I need the sheet for a servo motor's stator core. 159 of them and one end sheet of its own make a core 80 mm long, so it's 1,272,000 a year.

The core sits in an aluminium frame bored to 122 mm, which must grip it against 23.3 N m, nominally up to 150 °C. A 4 mm pin in the frame sets its angle. The pin stands parallel to the vertical centre line, 14.5 mm to one side, and reaches in to 56.9 mm above the axis.

Inside runs an eight-pole rotor, 72 mm across, at up to 3,000 rpm; leave at least 0.8 mm of air. There are twelve coils, each of 42 turns of 1.06 mm wire round its own tooth, and the winding needle needs 2.8 mm. The sheets must hold together before winding.

Eight poles at 3,000 rpm is 200 Hz, which 0.5 mm M400-50A handles, and these numbers call for a progressive die.

The outside is 122.2 mm. Aluminium outgrows steel by 0.0014 mm per degree at this size, so 0.2 of interference lasts to about 160 °C. The bore of 74 leaves 1 mm of air.

The twelve teeth have parallel sides, 10 mm apart, and the slot mouths are 3 mm to pass the needle. The yoke carries half a pole's flux, which with three teeth to two poles is about 0.58 of a tooth's, so 5.8 mm would match the teeth. It has 5.7 behind each slot and runs about 1% denser than they do, which the steel takes, but there is nothing to spare. The pin's notch, 4.4 wide, is cut above a tooth, where the flux parts and the steel is least missed. Even so, its corner leaves only 4.7 mm to the nearest slot, against the 5.8 that would match the teeth, so the steel there runs about a fifth denser than they do and begins to saturate. It is the yoke's weakest spot, but the neck is short and there is only one, so it costs little flux.

Six half-sheared pegs, 2 mm across, on every second tooth lock each sheet into the next.

The model, in CadQuery:

```python
"""Stator lamination."""

import math
import cadquery as cq

LEAD_IN = 0.5
ALLOY_SHRINK = 0.2
FRAME_BORE = 122
RAIL_TOP = 67
PIN_D = 4
PIN_L = 10
PIN_X = 14.5
PIN_SUNK = 0.1
NOTCH_PLAY = 0.4
SHEET = 0.5
LOCK_D, LOCK_H, LOCK_GRIP, STATOR_LOCK_PCD = 2, 0.25, 0.02, 100  # interlocks, pressed home in the die
SLOTS, STATOR_BORE, TOOTH_W, SHOE_Y, YOKE_Y, SLOT_OPENING = 12, 74, 10, 38.8, 53.5, 3
HALF_SLOT = 180 / SLOTS
SLOT_COS = math.cos(math.radians(HALF_SLOT))
TOOTH_ANGLES = [HALF_SLOT + k * 360 / SLOTS for k in range(SLOTS)]  # from the top


def polar(radius, angle):
    return radius * math.cos(math.radians(angle)), radius * math.sin(math.radians(angle))


def ring_of(pcd, angles):
    return [polar(pcd / 2, a) for a in angles]


def slope(angle):
    return math.tan(math.radians(angle))


def beside_slot(x, y):
    """A point of the tooth on the right of the slot that lies about the y axis, as that slot sees it."""
    c, s = polar(1, HALF_SLOT)
    return x * c + y * s, y * c - x * s


def slot_corners(inset=0.0):
    """One side of that slot, from its opening round to the middle of its floor."""
    shoe, yoke, flank = SHOE_Y + inset, YOKE_Y - inset, TOOTH_W / 2 + inset
    lip = shoe * slope(HALF_SLOT) - SLOT_OPENING / 2 / SLOT_COS
    return [beside_slot(-lip, shoe), beside_slot(-flank, shoe), beside_slot(-flank, yoke), (0, yoke / SLOT_COS)]


def mirrored(side):
    return side + [(-x, y) for x, y in side[-2::-1]]


def stator_slot():
    return mirrored([(SLOT_OPENING / 2, STATOR_BORE / 2 - 1.5)] + slot_corners())


def pin_notch(play=NOTCH_PLAY):
    """From above a tooth out through the rim. It clears the frame's pin, which sets the core's angle."""
    floor, half = RAIL_TOP - PIN_SUNK - PIN_L - LEAD_IN, (PIN_D + play) / 2
    return [(PIN_X - half, floor), (PIN_X + half, floor), (PIN_X + half, FRAME_BORE / 2), (PIN_X - half, FRAME_BORE / 2)]


STATOR_LOCKS = ring_of(STATOR_LOCK_PCD, [90 + a for a in TOOTH_ANGLES[::2]])

slot = cq.Workplane("XY").polyline(stator_slot()).close().extrude(SHEET).val()
notch = cq.Workplane("XY").polyline(pin_notch()).close().extrude(SHEET)
bosses = (
    cq.Workplane("XY", origin=(0, 0, SHEET))
    .pushPoints(STATOR_LOCKS)
    .circle((LOCK_D + LOCK_GRIP) / 2)
    .extrude(LOCK_H)
)

sheet = (
    cq.Workplane("XY")
    .circle((FRAME_BORE + ALLOY_SHRINK) / 2)
    .circle(STATOR_BORE / 2)
    .extrude(SHEET)
    .polarArray(0, 0, 360, SLOTS)
    .eachpoint(lambda loc: slot.moved(loc), combine="cut")
    .cut(notch)
    .pushPoints(STATOR_LOCKS)
    .circle(LOCK_D / 2)
    .cutBlind(LOCK_H)
    .union(bosses)
)

result = sheet
```
